- Function: drives the hollow input of a robot's forearm reducer, and carries the tail bearing of a shaft that runs through it.
- Datum: the input's flange face, 92 mm across, six M6 threads on a 78 mm circle, with a spigot of 54.95 mm, 8 mm high.
- Tail bearing: 35 x 55 x 10 mm, concentric with the spigot and directly behind it. The shaft turns at its own speed.
- Pinion: module 2, 36 teeth, 20°, 116 mm away, its teeth from the datum to 18 mm.
- Room: housing wall at 88 mm radius; another gear's teeth turn 31 mm from the datum, and its 56 mm hub 21 mm from it.
- Motor torque 11.5 N m, 29 N m at peak, reversing; this gear turns at up to 1,350 rpm.
- Grease-filled housing.
- Quantity: 400 a year.

At module 2, 116 mm between the axes means 116 teeth in the pair, so this gear has 80. Its tips reach 82 mm radius, 6 mm from the wall.

One bore does two jobs: 8 mm of it centres on the spigot, and the next 10 mm holds the bearing. That makes the gear 18 mm wide, the same as the pinion. The bore is 54.98 mm, which grips the bearing's outer ring by 0.02 mm and still slides over the spigot. Since both share one bore, the shaft's tail runs true to the reducer.

Peak tooth force is 29 / 0.036 = 0.8 kN, reversing, so the gear is 16MnCr5, turned, hobbed, case hardened and ground. Six plain 6.6 mm holes take the screws. Their heads stand 6 mm out, which leaves 7 mm to the next gear's teeth, and they lie outside its hub, so no counterbores are needed.

The model, in build123d:

```python
"""J4 gear. The tail bearing goes in at z = 0; the face at z = 18 lies on the input's flange, the datum."""

import math
from dataclasses import dataclass, replace
from build123d import *

SHOULDER_X, SHOULDER_Z = 320, 650  # J2 from the J1 axis and from the floor
ARM_LENGTH = 1160
ELBOW_OFFSET = 300
LEAN = 34.5
RISE = 25.5
LEAD = 1
GRIP = 0.02
WASHERS = {8: (8.4, 18, 2), 10: (10.5, 20, 2), 12: (13, 24, 2.5), 16: (17, 30, 3)}  # under heads that bear on soft metal: ISO 7089, 300 HV; M8 conical, DIN 6796, drawn pressed flat
CLEARANCE = {3: 3.4, 4: 4.5, 5: 5.5, 6: 6.6, 8: 9, 10: 11, 12: 13.5, 16: 17.5}
COUNTERBORE = {4: 8.5, 5: 9.5, 6: 11, 8: 15, 10: 18, 12: 20, 16: 30}
BACKLASH = 0.12
J1_GEAR_Z = 340
WRIST_MODULE = 2
J4_GEAR_TEETH = 80
GEAR_PLANES = {4: (176, 194), 5: (148, 163), 6: (125, 139.5)}
TAIL_BEARING = (35, 55, 10)
J4_GEAR_BORE = TAIL_BEARING[1] - GRIP


def facing(way, x=0, y=0, z=0):
    """A place whose own z points along way."""
    sign = -1 if way[0] == "-" else 1
    return Location(Plane((x, y, z), (0, 1, 0) if way[1] == "x" else (1, 0, 0), tuple(sign * (way[1] == a) for a in "xyz")))


def polar(radius, angle):
    return radius * math.cos(math.radians(angle)), radius * math.sin(math.radians(angle))


def circle_of(at, d, angles, start=0):
    angles = [360 * k / angles for k in range(angles)] if isinstance(angles, int) else angles
    return [at * Pos(*polar(d / 2, start + a)) for a in angles]


def up(z):
    return Pos(0, 0, z)


def arm_at(lean):
    return Pos(SHOULDER_X, 0, SHOULDER_Z) * Rot(0, -90 - lean, 0)


OVER = Rot(180, 0, 0)
ARM = arm_at(LEAN)
ELBOW = ARM * Pos(ARM_LENGTH, 0, 0)
FORE = Pos(ELBOW.position) * Rot(0, -RISE, 0) * up(ELBOW_OFFSET)
GEAR_AT = {1: up(J1_GEAR_Z), **{j: FORE * facing("+x", plane[0]) for j, plane in GEAR_PLANES.items()}}
ALONG = FORE * facing("+x")


@dataclass
class Screws:
    """A set of screws. Their places lie on the face of the tapped piece, z toward the heads, which bear at grip.

    They are class 12.9 and go in with thread locker, which also seals those that reach into grease. A washer is part of the grip.
    """

    d: int
    length: int
    grip: float
    places: list
    kind: str = "Screw"
    washer: bool = False

    def at(self, *frames):
        return replace(self, places=[frame * p for frame in frames for p in self.places])


HERE = Location()
J4_GEAR_SCREWS = Screws(6, 30, 18, circle_of(ALONG * up(GEAR_PLANES[4][1]) * OVER, 78, 6))


def outline(points):
    """A polygon; a third number rounds that corner."""
    marks = []
    for before, here, after in zip([points[-1], *points[:-1]], points, [*points[1:], points[0]]):
        p = Vector(*here[:2])
        a, b = (Vector(*before[:2]) - p).normalized(), (Vector(*after[:2]) - p).normalized()
        if len(here) > 2 and here[2]:
            half = math.acos(a.dot(b)) / 2
            reach = here[2] / math.tan(half)
            marks.append((p + a * reach, p + (a + b).normalized() * (here[2] / math.sin(half) - here[2]), p + b * reach))
        else:
            marks.append((p,))
    return joined(marks)


def joined(marks):
    edges = []
    for mark, following in zip(marks, [*marks[1:], marks[0]]):
        if len(mark) == 3:
            edges.append(Edge.make_three_point_arc(*mark))
        if (following[0] - mark[-1]).length > 1e-6:
            edges.append(Edge.make_line(mark[-1], following[0]))
    return Face(Wire(edges))


def half_tooth(module, teeth, radius):
    """Half the angle that an involute tooth of 20 degrees takes up at that radius."""
    pitch, pressure = module * teeth / 2, math.radians(20)
    roll = math.acos(min(pitch * math.cos(pressure) / radius, 1))
    return math.degrees((math.pi * module / 2 - BACKLASH) / (2 * pitch) + math.tan(pressure) - pressure - math.tan(roll) + roll)


def spur(module, teeth):
    """A spur gear's outline, with a tooth on +x."""
    pitch, marks = module * teeth / 2, []
    flank = [(r, half_tooth(module, teeth, r)) for r in (pitch - 1.25 * module, pitch, pitch + module)]
    for k in range(teeth):
        marks += [tuple(Vector(*polar(r, 360 * k / teeth + side * a)) for r, a in flank[::-side]) for side in (-1, 1)]
    return joined(marks)


def spun(profile, axis="z", u=0, v=0):
    """A profile of (radius, place along the axis[, rounding]) revolved about an axis through (u, v)."""
    at = {"x": facing("+x", 0, u, v), "y": facing("+y", u, 0, v), "z": Pos(u, v)}[axis]
    with BuildPart() as feature:
        revolve(at * (Plane.XZ * outline(profile)), Axis(at))
    return feature.part


def seat(d, mouth, floor, axis="z", u=0, v=0, lead=LEAD):
    """The room of a bore, with a lead-in at its mouth."""
    way = math.copysign(lead, floor - mouth)
    return spun([(0, mouth), (d / 2 + lead, mouth), (d / 2, mouth + way), (d / 2, floor), (0, floor)], axis, u, v)


def cut(*shapes):
    add(list(shapes), mode=Mode.SUBTRACT)


def drill(screws, frame=HERE, sink=0, d=None):
    """Clearance holes through the grip; sink: a counterbore that rises so far from under the head."""
    r, head = (d or CLEARANCE[screws.d]) / 2, COUNTERBORE.get(screws.d, 0) / 2
    head, floor = (WASHERS[screws.d][1] / 2 + 0.5, screws.grip - WASHERS[screws.d][2]) if screws.washer else (head, screws.grip)
    top = [(head, floor), (head, floor + sink)] if sink else []
    hole = spun([(0, 0), (r, 0), (r, floor), *top, (0, floor + sink)])
    cut(*(frame.inverse() * at * hole for at in screws.places))


def gear_width(joint):
    return GEAR_PLANES[joint][1] - GEAR_PLANES[joint][0]


with BuildPart() as gear:
    extrude(spur(WRIST_MODULE, J4_GEAR_TEETH), gear_width(4))
    cut(seat(J4_GEAR_BORE, 0, gear_width(4), lead=0.5))
    drill(J4_GEAR_SCREWS, GEAR_AT[4])

result = gear.part
```
